- Passes motion along a row of spur gears in a robot's wrist; it drives nothing on its own shaft.
- Gears on either side, module 2, 20 degrees: a pinion of 24 teeth at 82 mm and a wheel of 80 teeth at 138 mm, all centres in one line.
- Datum for heights: the housing's joint face. The pinion's teeth lie from 4 to 28 mm, the wheel's from 5 to 27.
- Shaft: seat 25.04 mm, from a 30 mm collar at height 5 up to a bearing at 35.
- Housing wall: 72 mm from the shaft's axis.
- Load: 930 N at each mesh, reversing; up to 1,800 rpm, in grease.
- Quantity: 300 a year.

The two centre distances settle the teeth: 82 − 24 = 58, and 58 + 80 = 138. The tip diameter is 120 mm, so 12 mm stays free to the wall.

An idler's teeth are loaded on one flank by the pinion and on the other by the wheel, so each root bends both ways in every turn. With a 22 mm face the stress is about 930 / (22 × 2 × 0.42) = 50 MPa, low enough for that. I use 16MnCr5, turned, hobbed, case-hardened and ground.

The same torque enters and leaves at the rim, and the shaft carries none of it. A plain 25 mm bore pressed on with 0.04 mm is therefore enough, without keyway or screws. The gear stands against the shaft's collar, level with the large wheel and inside the pinion's 24 mm. Both ends of the bore are chamfered for pressing. The body stays a flat disc.

The model, in build123d:

```python
"""Small idler gear. z = 0 is its face on the shaft's collar, 5 mm above the housing's joint face."""

import math
from collections import namedtuple
from build123d import *

STOCK = 4  # on cast faces that are machined
LEAD = 0.8  # lead-in of bores and spigots
PITCH = {3: 0.5, 4: 0.7, 5: 0.8, 6: 1, 8: 1.25, 10: 1.5, 12: 1.75, 16: 2, 24: 3}
TAP_DRILL = {3: 2.5, 4: 3.3, 5: 4.2, 6: 5, 8: 6.8, 10: 8.5, 12: 10.2, 16: 14, 24: 21}
DRILL_POINT, LARGEST_DRILL = 140, 18  # larger holes have a flat bottom
WRIST_MODULE = 2
BEND_TEETH = (24, 58, 80, 100)
BACKLASH = 0.12
IDLER_W = 22
BREAK = 0.5
IDLER_SEAT = 25
KEY_ROOM = 0.3
O_GROOVE = (3, 1.6)
Flat = namedtuple("Flat", "on w h r band rise", defaults=(None, STOCK + 1))  # a milled face: a rounded rectangle, or a band along its rim
Bore = namedtuple("Bore", "on d depth core", defaults=(0,))  # core: the width of the opening that is there before
Step = namedtuple("Step", "on d rim rise")  # the back of a flange, cut from d out to its rim
Holes = namedtuple("Holes", "on points d depth kind sink rise fine point", defaults=("drill", None, 0, 0, DRILL_POINT))  # sink: (d, depth); rise: metal above the plane; fine: pitch; point: of the drill
Groove = namedtuple("Groove", "on w h r")  # for an O-ring, along a rounded rectangle
Slot = namedtuple("Slot", "on length d depth")  # with round ends, along the plane's x


def moved_to(on, u, v, w=0):
    return Plane(on.from_local_coords((u, v, w)), x_dir=on.x_dir, z_dir=on.z_dir)


def polar(r, angle, u=0, v=0):
    return u + r * math.cos(math.radians(angle)), v + r * math.sin(math.radians(angle))


def grid_of(w, h):
    return [(a * w / 2, b * h / 2) for a, b in ((1, 1), (-1, 1), (-1, -1), (1, -1))]


def belt(circles, grow=0):
    """The outline that runs anticlockwise round circles (u, v, r); a negative r is a hollow corner."""
    circles = [(Vector(u, v), r + grow) for u, v, r in circles]
    if len(circles) == 1:
        return Wire.make_circle(circles[0][1], Plane(circles[0][0]))
    runs, edges = [], []
    for (a, ra), (b, rb) in zip(circles, circles[1:] + circles[:1]):
        angle = math.atan2((b - a).Y, (b - a).X) - math.acos((ra - rb) / (b - a).length)
        out = Vector(math.cos(angle), math.sin(angle))
        runs.append((a + out * ra, b + out * rb))
    for (a, b), (c, _) in zip(runs, runs[1:] + runs[:1]):
        edges.append(Edge.make_line(a, b))
        if (c - b).length > 1e-6:
            edges.append(Edge.make_tangent_arc(b, b - a, c))
    return Wire(edges)


def corners(points):
    """The circles that round an anticlockwise polygon of (u, v) or (u, v, radius)."""
    circles = []
    for before, here, after in zip(points[-1:] + points[:-1], points, points[1:] + points[:1]):
        at, r = Vector(*here[:2]), here[2] if len(here) > 2 else 0
        a, b = (Vector(*before[:2]) - at).normalized(), (Vector(*after[:2]) - at).normalized()
        centre = at + (a + b) * (r / abs(a.cross(b).Z)) if r else at
        circles.append((centre.X, centre.Y, math.copysign(r, b.cross(a).Z)))
    return circles


def turned(profile, on=Plane.XY):
    """An anticlockwise profile of (r, z) or (r, z, radius), revolved about the plane's normal."""
    return on * Solid.revolve(Plane.XZ * Face(belt(corners(profile))), 360, Axis.Z)


def prism(on, circles, height):
    return Solid.extrude(on * Face(belt(circles)), on.z_dir * height)


def oblong(w, h, r, u=0, v=0):
    """The circles of a rounded rectangle, a slot or a disc."""
    return list(dict.fromkeys((u + a, v + b, r) for a, b in grid_of(w - 2 * r, h - 2 * r)))


def drilled_depth(holes):
    """How deep the drill's full diameter goes: a tapped hole has three pitches of run-out."""
    return holes.depth + {"tap": 3 * PITCH.get(holes.d, holes.fine), "ream": 2}.get(holes.kind, 0)


def drill_size(holes):
    if holes.fine:
        return holes.d - holes.fine
    return TAP_DRILL[holes.d] if holes.kind == "tap" else holes.d - 0.15 * (holes.kind == "ream")


def swarf(cut):
    """The solids that one machining feature takes away."""
    if isinstance(cut, Flat):
        return [prism(cut.on, oblong(cut.w, cut.h, cut.r), cut.rise)]
    if isinstance(cut, Groove):
        outer, inner = [belt(oblong(cut.w, cut.h, cut.r), s * O_GROOVE[0] / 2) for s in (1, -1)]
        return [Solid.extrude(cut.on.offset(1) * Face(outer, [inner]), cut.on.z_dir * (-1 - O_GROOVE[1]))]
    r = cut.d / 2
    if isinstance(cut, Slot):
        return [prism(cut.on.offset(1), oblong(cut.length, cut.d, r), -1 - cut.depth)]
    if isinstance(cut, Step):
        return [turned([(r, 0), (cut.rim / 2 + 5, 0), (cut.rim / 2 + 5, cut.rise), (r, cut.rise)], cut.on)]
    if isinstance(cut, Bore):
        return [turned([(0, -cut.depth), (r, -cut.depth), (r, -LEAD), (r + LEAD + 0.2, 0.2), (0, 0.2)], cut.on)]
    core, deep, top = drill_size(cut) / 2, drilled_depth(cut), cut.rise + 1
    profile = [(0, -deep - core / math.tan(math.radians(cut.point / 2)) * (cut.d <= LARGEST_DRILL)), (core, -deep)]
    profile += [(core, -cut.depth), (r, -cut.depth)] * (core < r)
    profile += [(r, -cut.sink[1]), (cut.sink[0] / 2, -cut.sink[1]), (cut.sink[0] / 2, top)] if cut.sink else [(r, top)]
    hole = turned(profile + [(0, top)])
    return [moved_to(cut.on, *p) * hole for p in cut.points]


def machine(cuts):
    """Cuts faces and bores, then holes into the part that is being built."""
    for cut in cuts.values():
        if not isinstance(cut, Holes):
            add(swarf(cut), mode=Mode.SUBTRACT, clean=False)
    add([s for cut in cuts.values() if isinstance(cut, Holes) for s in swarf(cut)], mode=Mode.SUBTRACT, clean=False)


def keyway(d, key, start, end):
    return Solid.make_box(d / 2 + key[1] + KEY_ROOM, key[0], end - start, Plane((0, -key[0] / 2, start)))


def broken(profile, size=BREAK):
    """A turned profile in which each corner marked "c" is chamfered."""
    points = []
    for before, here, after in zip(profile[-1:] + profile[:-1], profile, profile[1:] + profile[:1]):
        at = Vector(*here[:2])
        points += [tuple(at + (Vector(*p[:2]) - at).normalized() * size)[:2] for p in (before, after)] if "c" in here else [here]
    return points


def tooth_gaps(module, teeth, start, end):
    """What the hob takes from a blank: 20 degree involutes, a tooth on +x."""
    pitch, angle = module * teeth / 2, math.radians(20)
    base, root, tip = pitch * math.cos(angle), pitch - 1.25 * module, pitch + module + 0.6
    involute = lambda r: math.tan(math.acos(min(base / r, 1))) - math.acos(min(base / r, 1))
    half_gap = lambda r: math.degrees((math.pi * module / 2 + BACKLASH) / 2 / pitch + involute(r) - involute(pitch))
    radii = (root, (root + tip) / 2, tip)
    left, right = [[Vector(*polar(r, 180 / teeth + s * half_gap(r)), start) for r in radii] for s in (1, -1)]
    gap = Face(Wire([Edge.make_three_point_arc(*right), Edge.make_line(right[-1], left[-1]), Edge.make_three_point_arc(*left[::-1]), Edge.make_line(left[0], right[0])]))
    return [Rot(0, 0, 360 * k / teeth) * Solid.extrude(gap, (0, 0, end - start)) for k in range(teeth)]


def wheel_profile(module, teeth, bore, width, recess=None):
    tip = module * (teeth + 2) / 2
    hub = [(recess[0] / 2, width), (recess[0] / 2, width - recess[1]), (bore / 2, width - recess[1], "c")] if recess else [(bore / 2, width, "c")]
    return broken([(bore / 2, 0, "c"), (tip, 0), (tip, width), *hub])


module = WRIST_MODULE
teeth = BEND_TEETH[1]
bore = IDLER_SEAT
width = IDLER_W
recess = None
key = None
bolts = None

with BuildPart() as gear:
    add(turned(wheel_profile(module, teeth, bore, width, recess)))
    add(tooth_gaps(module, teeth, -1, width + 1), mode=Mode.SUBTRACT)
    if key:
        add(keyway(bore, key, -1, width + 1), mode=Mode.SUBTRACT)
    if bolts:
        machine(bolts)

result = gear.part
```
